- Holds a quarter-turn ceramic valve in a faucet body and stops its stem at both ends of 90°.
- Datum: the body's seat face, z outward along the valve axis.
- Body: bore Ø22; water leaves into a Ø26 chamber, z = 4 to 24; end face z = 37, with two opposite notches 3.2 wide, 4 deep.
- Clamping nut: presses at z = 39 outside Ø21; Ø21 room to z = 48.
- Seat seal: z = 0 to 3, to be backed at about Ø20.
- Discs Ø17.8: fixed, z = 3 to 5.5, with two Ø2.8 tabs at radius 8.5; moving, z = 5.5 to 9.5.
- Stem: shaft Ø10.92, with two O-rings for a Ø11 bore, in grooves at z = 22 to 24.4 and 28 to 30.4; lugs 7 wide, 17.2 across, corners rounded to 1.6, up to z = 15; flange Ø13.8, whose washer bears at z = 18.5; retaining clip from z = 44.3.
- Loads: 5.8 N·m at the stops; 34.5 bar proof.
- Drinking water, 60 °C; 8,000 yearly.

Coaxial bores and a few milled features make this a turned part in low-lead silicon brass C69300.

The nose has a 20.2 mm cup that ends 0.15 mm from the seat, so the seal is backed all round. The 3 mm grooves for the disc's tabs reach radius 10.0, just inside the cup's 10.1, and don't break its wall.

Two side windows run from z = 7 to 11. Below them a 1 mm band of unbroken 18 mm bore, above the tab grooves, guides the moving disc, so its corners can't catch. From z = 10 a milled pocket leaves shoulders that stop the lugs after 90°; its 1.6 mm corners suit a small cutter.

A 25.5 × 2 mm collar is clamped on the body's end. Two 2.97 mm holes take pressed 3 mm pins, which carry the 5.8 N·m into the notches. The O-ring groove at z = 27 is Ø19, which squeezes 1.8 mm cord by 17 %.

The model, in CadQuery:

```python
"""Cartridge housing."""

import math

import cadquery as cq

PLAY = 0.08
EDGE = 0.3
GLAND_W = 2.4
GLAND = 3
MOUTH_X = 56
VALVE_BORE = 22
SEAT_X = 19
STEM_D = 11
SEAL_H = 3
CUP_D, NOSE_Z, CUP_Z = 20.2, 0.15, SEAL_H + 0.1  # the housing's nose backs the seal all round, outside the keys' grooves
DISC_BORE = 18
FIXED_T = 2.5
TAB_AT = 8.5
TAB_GROOVE = 3
TAB_Z = 6
FACE_Z = SEAL_H + FIXED_T
LUG_W = 7
LUG_R = 1.6
WINDOW_AT, WINDOW_H, WINDOW_Z = 7, 4, FACE_Z + 1.5  # below the windows the unbroken bore guides the moving disc
STOP_Z = 10
POCKET_Z = 15.4
THRUST_Z = 18.5
THRUST_BORE = 14
COLLAR_D, COLLAR_T, COLLAR_Z, NECK_D, HOUSING_TOP = 25.5, 2, MOUTH_X - SEAT_X, 18, 44
PINS = 2
PIN_HOLE = 2.97
PIN_L = 5
PIN_Z = COLLAR_Z - 2.2
PIN_TOP, PIN_ROOM = 13, 0.9  # pressed in to this radius against a stop, with room below for the reamer's lead
HOUSING_GLAND = 27


def turned(outside, inside):
    """A revolve about z between two rising profiles of (diameter, z)."""
    corners = outside + inside[::-1]
    return (
        cq.Workplane("XZ")
        .polyline([(d / 2, z) for d, z in corners])
        .close()
        .revolve(360, (0, 0, 0), (0, 1, 0))
    )


def groove(d, z, width):
    return turned([(2 * d, z), (2 * d, z + width)], [(d, z), (d, z + width)])


HOUSING_D = VALVE_BORE - PLAY
HOUSING_OUT = [(HOUSING_D - 2 * EDGE, NOSE_Z), (HOUSING_D, NOSE_Z + EDGE), (HOUSING_D, COLLAR_Z), (COLLAR_D, COLLAR_Z), (COLLAR_D, COLLAR_Z + COLLAR_T),
               (NECK_D, COLLAR_Z + COLLAR_T), (NECK_D, HOUSING_TOP - EDGE), (NECK_D - 2 * EDGE, HOUSING_TOP)]
HOUSING_IN = [(CUP_D + EDGE, NOSE_Z), (CUP_D, NOSE_Z + EDGE), (CUP_D, CUP_Z), (DISC_BORE, CUP_Z), (DISC_BORE, STOP_Z),
              (THRUST_BORE, STOP_Z), (THRUST_BORE, THRUST_Z), (STEM_D + 1, THRUST_Z), (STEM_D, THRUST_Z + 1.5), (STEM_D, HOUSING_TOP)]


def stop_pocket():
    """The room that the stem's lugs sweep in a quarter turn, between two shoulders."""
    r, h = DISC_BORE / 2, LUG_W / 2
    reach = math.sqrt(r**2 - h**2)
    mid = r / math.sqrt(2)
    return (
        cq.Workplane("XY")
        .moveTo(h, h)
        .lineTo(h, reach)
        .threePointArc((-mid, mid), (-reach, -h))
        .lineTo(-h, -h)
        .lineTo(-h, -reach)
        .threePointArc((mid, -mid), (reach, h))
        .close()
        .extrude(POCKET_Z)
        .edges("|Z")
        .fillet(LUG_R)
    )


tab_grooves = (
    cq.Workplane("XY")
    .pushPoints([(TAB_AT, 0), (-TAB_AT, 0)])
    .circle(TAB_GROOVE / 2)
    .extrude(TAB_Z)
)

window_y = WINDOW_AT + VALVE_BORE / 2
windows = (
    cq.Workplane("XY", origin=(0, 0, WINDOW_Z))
    .pushPoints([(0, window_y), (0, -window_y)])
    .box(VALVE_BORE, VALVE_BORE, WINDOW_H, centered=(True, True, False))
)

pin_hole = (
    cq.Workplane("YZ", origin=(PIN_TOP - PIN_L - PIN_ROOM, 0, PIN_Z))
    .circle(PIN_HOLE / 2)
    .extrude(PIN_L + PIN_ROOM)
)

housing = (
    turned(HOUSING_OUT, HOUSING_IN)
    .cut(groove(VALVE_BORE - GLAND, HOUSING_GLAND, GLAND_W))
    .cut(tab_grooves)
    .cut(windows)
    .cut(stop_pocket())
)
for i in range(PINS):
    housing = housing.cut(pin_hole.rotate((0, 0, 0), (0, 0, 1), 360 * i / PINS))

result = housing
```
